A sweeper's roller brush is built on a square aluminium tube, 25 mm outside and 21 mm inside. We need the shaft end that plugs into it, runs in a bearing and carries the belt pulley.

Measure outward from the tube's end. An M5 bolt crosses the tube at −20. The bearing, 12 × 28 × 8, has its inner ring from 3.2 to 11.2. The pulley, bored 10 mm, spans 14 to 35, and its set screw bears at 31.5. The belt runs at 21 and pulls with about 150 N, tension included.

Peak torque is 2 N m, at 700 rpm. Dust and fibres surround it. The roller must come apart for new brushes. 400 a year.

Every diameter is concentric, so the stub is turned in one piece from 25 mm bar. Stainless 303 cuts freely and does not rust beside the dirt.

A 20.7 mm plug reaches 40 mm into the tube with 0.3 mm of play. The cross hole, 5.5 mm, lies halfway along it. Through the bolt, 2 N m becomes about 2,000/20.7 = 97 N at each side of the plug. A 24 mm collar stops against the tube's end without standing out past its sides.

Next comes a 16 mm shoulder, which touches only the bearing's inner ring, then the 12.01 mm seat. The pulley's journal is 9.97 mm. Where it begins, the belt's 150 N acts 9.3 mm away and gives 14 MPa. A flat from 24 mm to the end receives the set screw, so its burr cannot jam the pulley.

The part in CadQuery (millimetres):

```python
"""Drive stub."""

import cadquery as cq

CORE = 25
CORE_L = 448
CROSS_BOLTS_X = (-204, 0, 204)
IDLE_STUB = (-40, [(20.7, 40), (24, 2), (16, 1.2), (12.01, 8.5)])
DRIVE_STUB = (-40, [*IDLE_STUB[1], (9.97, 23)])
CLEARANCE = {3: 3.4, 4: 4.5, 5: 5.5, 6: 6.6, 8: 8.4}


def steps_outline(steps, edge=0.5):
    """The points (radius, z) along turned steps with their edges broken."""
    z, points, radii = steps[0], [], [d / 2 for d, _ in steps[1]]
    for k, (radius, (_, length)) in enumerate(zip(radii, steps[1])):
        low, high = (min(edge, length / 4, max(radius - radii[j], 0) if 0 <= j < len(radii) else edge) for j in (k - 1, k + 1))
        points += [(radius - low, z), (radius, z + low), (radius, z + length - high), (radius - high, z + length)]
        z += length
    return list(dict.fromkeys((round(r, 4), round(z, 4)) for r, z in points))


STUB_CROSS, STUB_FLAT = CROSS_BOLTS_X[-1] - CORE_L / 2, (24, 4.5)  # the flat: where it starts, and how far from the axis
outer = steps_outline(DRIVE_STUB)

stub = (
    cq.Workplane("XZ")
    .polyline([(0, outer[0][1]), *outer, (0, outer[-1][1])])
    .close()
    .revolve(360, (0, 0, 0), (0, 1, 0))
)

cross_hole = (
    cq.Workplane("XZ", origin=(0, 0, STUB_CROSS))
    .circle(CLEARANCE[5] / 2)
    .extrude(CORE, both=True)
)
flat = (
    cq.Workplane("XY", origin=(STUB_FLAT[1], 0, STUB_FLAT[0]))
    .box(5, 12, 20, centered=(False, True, False))
)

result = stub.cut(cross_hole).cut(flat)
```
